The motor that swings a prosthetic thumb lies above its gearbox, and a small gear train brings the drive down from one to the other. This is the last gear of the train, on the gearbox's input shaft.

- Turn 2.67 times slower than the motor's pinion, which has 9 teeth of module 0.3 at a 25° pressure angle.
- Mesh with the bronze idler between them: 21 teeth, its axis 6.75 mm from this gear's.
- Sit on a plain 1.5 mm steel shaft.
- Fit a round pocket 8.7 mm across and 1.8 mm deep, centred on the shaft and closed by a lid.
- Carry about 8 N mm when the motor stalls, at up to 8,250 rpm when running free, in grease.

Quantity: 200 a year.

The ratio and the pinion settle the teeth: 9 × 2.67 = 24. With the idler's 21 that gives centres of 0.3 × 45 / 2 = 6.75 mm, as asked. The outside is 7.8 mm, 0.45 mm clear of the pocket all round.

At stall the teeth carry 8 N mm / 3.6 mm = 2.2 N, so strength decides little. I choose 303 stainless because it cuts cleanly and runs well against the bronze idler. The teeth are hobbed on a turned blank and thinned by 0.03 mm for backlash.

The gear is 1.5 mm wide and leaves 0.3 mm of side play under the lid. It has no hub, since the pocket has no room for one.

The bore is 1.55 mm, a gap for retaining compound on the plain shaft. The bond carries 8 N mm / (π × 1.5 × 1.5 × 0.75 mm³) = 1.5 MPa, far below what such compounds hold.

The model, in FreeCAD:

```python
"""Transfer gear."""

import math
import FreeCAD as App
import Part
from FreeCAD import Vector

TRANSFER_M = 0.3
TRANSFER_PRESSURE = 25
TRANSFER_TEETH, TRANSFER_SHAFTS = (24, 21, 9), (1.5, 1.5, 1)  # gear, idler, pinion
TRANSFER_W = 1.5
TRANSFER_THINNED = 0.03
Z = Vector(0, 0, 1)


def polar(r, degrees):
    return Vector(r * math.cos(math.radians(degrees)), r * math.sin(math.radians(degrees)), 0)


def half_gap(module, teeth, r, thinned, pressure=20):
    """Half the angle of the gap between involute teeth at radius r, in degrees."""
    pitch_r, pressure = module * teeth / 2, math.radians(pressure)
    here = math.acos(min(1, pitch_r * math.cos(pressure) / r))
    return math.degrees((math.pi * module / 2 + thinned) / (2 * pitch_r) + math.tan(here) - here - math.tan(pressure) + pressure)


def gear_body(module, teeth, thinned, pressure, width):
    """A disc with involute teeth, with one of them on x."""
    pitch_r = module * teeth / 2
    flank = [polar(r, half_gap(module, teeth, r, thinned, pressure)) for r in (pitch_r - 1.25 * module, pitch_r, pitch_r + 1.1 * module)]
    other = [Vector(p.x, -p.y, 0) for p in flank]
    tip = Vector(pitch_r + 2 * module, 0, 0)
    outline = Part.Wire([
        Part.Arc(*flank).toShape(),
        Part.LineSegment(flank[2], tip).toShape(),
        Part.LineSegment(tip, other[2]).toShape(),
        Part.Arc(*reversed(other)).toShape(),
        Part.LineSegment(other[0], flank[0]).toShape(),
    ])
    gap = Part.Face(outline).extrude(Z * width)
    gaps = [gap.rotated(Vector(), Z, (i + 0.5) * 360 / teeth) for i in range(teeth)]
    # The seam of the disc lies in a gap, so that every tooth tip is one face
    disc = Part.makeCylinder(pitch_r + module, width).rotated(Vector(), Z, 180 / teeth)
    return disc.cut(gaps)


k = 0

gear = gear_body(TRANSFER_M, TRANSFER_TEETH[k], TRANSFER_THINNED, TRANSFER_PRESSURE, TRANSFER_W)
gear = gear.cut(Part.makeCylinder((TRANSFER_SHAFTS[k] + 0.05) / 2, TRANSFER_W))

result = gear
Part.show(result)
```
